- Clamps a capo: turned by finger and thumb, it pushes a saddle against the guitar's neck. It must also slide when released.
- Datum: the release button's axis, which crosses the screw's.
- Housing bore 6.5 mm; its rear face is 5.7 mm behind the datum, with a 7.6 mm countersunk mouth.
- Half nut in the button: three right-hand teeth, pitch 1.25 mm, from 3.9 to 0.8 mm in front of the datum; bore 5.7 mm, grooves 6.5 mm across. Their square flanks face the saddle; the others slope at 45 degrees. They must cam down when the screw is pushed forward.
- Saddle plate: 1.2 mm thick, 3.2 mm hole, countersunk to 4.4 mm on the neck side. It swivels on the screw and must stay on. Its back works from 15 to 22 mm in front of the datum.
- 53 N in use; 0.2 N m from a strong hand gives 200 N.
- The setting must not creep loose.
- 20,000 a year; sweaty hands.

Everything on this part is round about one axis, so it is turned, threaded, knurled and parted from mild steel bar in one chucking. The thread is case-hardened against the nut's clicking; the tenon stays soft for flaring.

Over the working range the teeth meet the screw 11.1 to 21.2 mm behind its shoulder. Full thread runs from 10.9 to 21.5 mm, with a run-out groove at each end. The load flank is square, so clamping doesn't push the nut away. The other lies at 35 degrees to the axis, flatter than the nut's 45, so only the nut's crests ride on it. The lead angle is 3.8 degrees, below the friction angle of 5.7 degrees at 0.1, so the setting holds.

The shank is 6.35 mm, 0.15 mm under its bore. The knob, 9.7 mm across and 6.6 mm long, stops on the housing.

In front, a 3 mm tenon is solid for 0.7 mm and then hollow. Only the hollow end is flared, to 4.1 mm, so the plate stays free to turn.

CAD program (FreeCAD, mm):

```python
"""Thumbscrew. With its tenon flared in the saddle plate."""

import FreeCAD as App
import Part
from FreeCAD import Vector
from math import hypot, pi, radians, sqrt, tan

SCREW_BORE = 6.5
PLAY = 0.15
SHOULDER_CHAMFER = 0.2
SCREW_D = SCREW_BORE - PLAY
KNOB_AT, KNOB_L, KNOB_D, KNOB_CHAMFER = 29.8, 6.6, 9.7, 0.5
NECK_FILLET, KNURL_FROM = 0.6, 1.1  # the knob's front is left plain
KNURL_TEETH, KNURL_ROWS, KNURL_DEEP, KNURL_FLANK = 32, 6, 0.15, 60
PITCH, CORE_D, GROOVE_W = 1.25, 5.6, 0.5
CLICK_FLANK = 35  # degrees to the axis: flatter than the nut's flank, so that only the nut's crests ride on it
THREAD_FROM = 9.1
TURNS = 10
RELIEF_W, RELIEF_D, RELIEF_LEAD = 1.85, 5.3, 0.1
TENON_D, TENON_HEAD, TENON_BORE, TENON_SOLID = 3, 4.1, 2, 0.7
RELIEFS = [THREAD_FROM - RELIEF_LEAD + k * PITCH for k in (0, TURNS)]


def polygon(points):
    """An open polygon through points in (radius, z)."""
    return Part.makePolygon([Vector(x, 0, z) for x, z in points])


def thread_turn(section):
    """One right-hand turn of a groove about z, from its section in (radius, z)."""
    helix = Part.makeHelix(PITCH, PITCH, CORE_D / 2)
    return Part.Wire(helix).makePipeShell([polygon(section + section[:1])], True, True)


def knurl():
    """The knob's diamonds, in staggered rows."""
    core = KNOB_D / 2 - KNURL_DEEP
    step = (KNOB_L - KNURL_FROM - KNOB_CHAMFER) / (KNURL_ROWS + 1)
    fill, sunk = 0.95, 0.03
    wide, long = fill * pi * core / KNURL_TEETH, fill * step
    inset = (KNURL_DEEP + sunk) * tan(radians(KNURL_FLANK))
    shrink = 1 - inset * hypot(wide, long) / (wide * long)
    corners = [(wide, 0), (0, long), (-wide, 0), (0, -long)]
    base = [Vector(core - sunk, y, z) for y, z in corners]
    top = [Vector(core + KNURL_DEEP, y * shrink, z * shrink) for y, z in corners]
    outlines = [base[::-1], top]
    outlines += [[base[i - 1], base[i], top[i], top[i - 1]] for i in range(4)]
    faces = [Part.Face(Part.makePolygon(points + points[:1])) for points in outlines]
    diamond = Part.Solid(Part.Shell(faces))
    return Part.makeCompound([
        diamond.rotated(Vector(0, 0, 0), Vector(0, 0, 1), (tooth + row / 2) * 360 / KNURL_TEETH)
        .translated(Vector(0, 0, KNOB_AT + KNURL_FROM + (row + 1) * step))
        for row in range(KNURL_ROWS) for tooth in range(KNURL_TEETH)
    ])


def thumbscrew(rim, rim_bore, tip):
    """Along z from the shoulder to the knob; the tenon's hollow end has these diameters at z = tip."""
    r, core, knob, c = SCREW_D / 2, CORE_D / 2, KNOB_D / 2, KNOB_CHAMFER
    plain, end, out = KNOB_AT + KNURL_FROM, KNOB_AT + KNOB_L, r + 0.1
    turn = thread_turn([(core, 0), (out, 0), (out, GROOVE_W + (out - core) / tan(radians(CLICK_FLANK))), (core, GROOVE_W)])
    reliefs = [point for z in RELIEFS
               for point in ((r, z), (RELIEF_D / 2, z), (RELIEF_D / 2, z + RELIEF_W), (r, z + RELIEF_W))]
    bulge = NECK_FILLET * (1 - sqrt(0.5))
    shank = polygon([(0, -TENON_SOLID), (TENON_BORE / 2, -TENON_SOLID), (rim_bore / 2, tip), (rim / 2, tip),
                     (TENON_D / 2, -TENON_SOLID), (TENON_D / 2, 0), (r - SHOULDER_CHAMFER, 0), (r, SHOULDER_CHAMFER),
                     *reliefs, (r, KNOB_AT - NECK_FILLET)])
    neck = Part.Arc(Vector(r, 0, KNOB_AT - NECK_FILLET),
                    Vector(r + bulge, 0, KNOB_AT - bulge),
                    Vector(r + NECK_FILLET, 0, KNOB_AT)).toShape()
    head = polygon([(r + NECK_FILLET, KNOB_AT),
                    (knob - c, KNOB_AT), (knob, KNOB_AT + c), (knob, plain), (knob - KNURL_DEEP, plain + 0.1),
                    (knob - KNURL_DEEP, end - c - 0.1), (knob, end - c), (knob - c, end), (0, end),
                    (0, -TENON_SOLID)])
    profile = Part.Face(Part.Wire(shank.Edges + [neck] + head.Edges))
    part = profile.revolve(Vector(0, 0, 0), Vector(0, 0, 1), 360)
    for k in range(TURNS):
        part = part.cut(turn.translated(Vector(0, 0, THREAD_FROM + k * PITCH)))
    return part.fuse(knurl())


spread = TENON_HEAD - TENON_D

result = thumbscrew(TENON_HEAD, TENON_BORE + spread, -TENON_SOLID - spread / 2)
Part.show(result)
```
